A drone's landing leg swings 78° on this part, which joins the leg's tube to its hinge. Measure from the hinge axis: the 16 mm tube runs parallel to the leg, 11 mm inboard, and its end is 7.5 mm below. The hinge is a 4 mm shoulder screw between fixed cheeks 11.3 mm apart. With the leg down, a fixed stop bears on the part 5 mm below hinge level, 25 to 28 mm inboard, with about 11 N. The tube has a 2 mm cross hole 17 mm below the hinge, facing outward, which sets its height and direction. A hard landing loads the hinge with 62 N. Outdoor use; 6,000 a year.

The hinge, tube and stop all have to keep their places relative to each other, so one block of 6061 aluminium is milled to carry all three. Its reamed hole is the hinge bearing; 62 N on 4 × 11 mm is only 1.4 MPa.

The tang is 11 mm wide and leaves 0.15 mm a side between the cheeks. It continues as a rib down the outer side of a 22 mm barrel. That rib gives a 2 mm spring pin a deep seat before it enters the tube.

The barrel's bore is 16.05 mm, so the tube slides in. Opposite the rib, two ears with a 1 mm slit and two M2.5 screws close it. The ears reach 17.5 mm from the tube's axis, and their flat upper ends are also the face that meets the stop.

Outline and bore are cut from the open end, the tang from the other, and the screw holes and slit on edge. Hinge and pin holes share one jig.

The model, in FreeCAD:

```python
"""Leg socket. The tube's axis is Z, which points down the leg from the hinge's level; +Y is outward."""

import math
import FreeCAD as App
import Part
from FreeCAD import Vector

M25_CLEAR = 2.7
M25_SEAT = 4.8
EDGE = 0.3  # chamfers and lead-ins on machined pieces
TUBE_D = 16
CLAMP_BORE = TUBE_D + 0.05  # slides on the tube until its screws close it
PIN_D = 2
LEG_OFFSET = 11  # the tube's axis lies so far inboard of the hinge
HINGE_D = 4
SOCKET_D, SOCKET_TOP, SOCKET_END, SOCKET_FLOOR = 22, 5, 25, 2.5
TANG_W, TANG_R = 11, 4
SOCKET_PIN_AT = 17
SOCKET_EAR, SOCKET_SCREW_AT, SOCKET_SCREWS, SOCKET_SEAT = 17.5, 13.8, (10.5, 19.5), 2.4
SOCKET_BLEND, SOCKET_SLIT_AT, SLIT = 5.5, 2, 1
LEG_TUBE_AT = SOCKET_TOP + SOCKET_FLOOR
X, Y, Z = Vector(1, 0, 0), Vector(0, 1, 0), Vector(0, 0, 1)


def socket_section():
    """Round the tube at the origin: the hinge rib toward +Y, the clamp ears toward -Y."""
    r, w = SOCKET_D / 2, TANG_W / 2
    rib = LEG_OFFSET + TANG_R
    # centre of the blend between the round and a flat side
    cx = w + SOCKET_BLEND
    cy = math.sqrt((r + SOCKET_BLEND) ** 2 - cx ** 2)
    a = math.atan2(cy, cx)
    tx, ty = r * math.cos(a), r * math.sin(a)
    mx = cx - SOCKET_BLEND * math.cos(a / 2)
    my = cy - SOCKET_BLEND * math.sin(a / 2)

    def side(s):
        """The edges of one side, from the ears to the rib."""
        return [
            Part.LineSegment(Vector(s * w, -SOCKET_EAR, 0), Vector(s * w, -cy, 0)).toShape(),
            Part.Arc(Vector(s * w, -cy, 0), Vector(s * mx, -my, 0), Vector(s * tx, -ty, 0)).toShape(),
            Part.Arc(Vector(s * tx, -ty, 0), Vector(s * r, 0, 0), Vector(s * tx, ty, 0)).toShape(),
            Part.Arc(Vector(s * tx, ty, 0), Vector(s * mx, my, 0), Vector(s * w, cy, 0)).toShape(),
            Part.LineSegment(Vector(s * w, cy, 0), Vector(s * w, rib, 0)).toShape(),
        ]

    rib_end = Part.LineSegment(Vector(w, rib, 0), Vector(-w, rib, 0)).toShape()
    ear_end = Part.LineSegment(Vector(-w, -SOCKET_EAR, 0), Vector(w, -SOCKET_EAR, 0)).toShape()
    return Part.Face(Part.Wire(side(1) + [rib_end] + side(-1)[::-1] + [ear_end]))


section = socket_section()
section.translate(Vector(0, 0, SOCKET_TOP))
socket = section.extrude(Vector(0, 0, SOCKET_END - SOCKET_TOP))

# hinge tang
x, y0, y1 = -TANG_W / 2, LEG_OFFSET - TANG_R, LEG_OFFSET + TANG_R
tang = Part.Wire([
    Part.Arc(Vector(x, y0, 0), Vector(x, LEG_OFFSET, -TANG_R), Vector(x, y1, 0)).toShape(),
    Part.LineSegment(Vector(x, y1, 0), Vector(x, y1, SOCKET_TOP)).toShape(),
    Part.LineSegment(Vector(x, y1, SOCKET_TOP), Vector(x, y0, SOCKET_TOP)).toShape(),
    Part.LineSegment(Vector(x, y0, SOCKET_TOP), Vector(x, y0, 0)).toShape(),
])
socket = socket.fuse(Part.Face(tang).extrude(Vector(TANG_W, 0, 0))).removeSplitter()

# tube bore with its lead-in
socket = socket.cut(Part.makeCylinder(CLAMP_BORE / 2, SOCKET_END, Vector(0, 0, LEG_TUBE_AT), Z))
mouth = [
    e for e in socket.Edges
    if isinstance(e.Curve, Part.Circle)
    and abs(e.Curve.Radius - CLAMP_BORE / 2) < 1e-3
    and abs(e.CenterOfMass.z - SOCKET_END) < 1e-3
]
socket = socket.makeChamfer(EDGE, mouth)

# clamp slit
socket = socket.cut(Part.makeBox(SLIT, SOCKET_EAR, 2 * SOCKET_END, Vector(-SLIT / 2, -SOCKET_SLIT_AT - SOCKET_EAR, 0)))

# pin and hinge holes
socket = socket.cut(Part.makeCylinder(PIN_D / 2, SOCKET_D, Vector(0, 0, SOCKET_PIN_AT), Y))
socket = socket.cut(Part.makeCylinder(HINGE_D / 2, 2 * TANG_W, Vector(-TANG_W, LEG_OFFSET, 0), X))

# clamp screws
for z in SOCKET_SCREWS:
    socket = socket.cut(Part.makeCylinder(2.5 / 2, TANG_W, Vector(0, -SOCKET_SCREW_AT, z), -X))  # M2.5
    socket = socket.cut(Part.makeCylinder(M25_CLEAR / 2, TANG_W, Vector(0, -SOCKET_SCREW_AT, z), X))
    socket = socket.cut(Part.makeCylinder(M25_SEAT / 2, TANG_W, Vector(SOCKET_SEAT, -SOCKET_SCREW_AT, z), X))

result = socket.removeSplitter()
Part.show(result)
```
